The main switch of an outdoor mower snaps into the floor of its electronics housing from below. Water must not get in round it.

- Cut-out in the floor: 19.8 x 12.9 mm, square corners. The floor is 1.6 mm thick there.
- The switch's bezel overlaps the cut-out by 3 mm all round. Its sprung catches settle with 2.6 mm between bezel and the floor's inner face.
- The catches are small, so the seal may push back only lightly.
- Hose jets from below, mud, frost.
- One per machine, 20,000 a year.

The catches leave 2.6 - 1.6 = 1.0 mm between bezel and floor. The seal has to fill that gap without forcing the catches open, which suits soft foam better than solid rubber. The foam must be closed-cell, a soft EPDM sponge: open cells, so lightly squeezed, would soak up water, let it through and freeze.

I make it 1.5 mm thick, so it is squeezed by a third. The frame is 3 mm wide: its inner edge follows the cut-out and its outer edge, 25.8 x 18.9 mm, ends flush with the bezel. That uses the whole overlap and leaves no foam outside for a jet to peel.

A plain flat frame is die cut from sheet in one stroke. It slips over the switch's body, which centres it while the switch is pushed in.

CAD program (CadQuery, mm):

```python
"""Switch seal."""

import cadquery as cq

SWITCH_HOLE = (19.8, 12.9)
SWITCH_SEAL_W = 3
SWITCH_SEAL = 1.5

result = (
    cq.Workplane("XY")
    .rect(SWITCH_HOLE[0] + 2 * SWITCH_SEAL_W, SWITCH_HOLE[1] + 2 * SWITCH_SEAL_W)
    .rect(*SWITCH_HOLE)
    .extrude(SWITCH_SEAL)
)
```
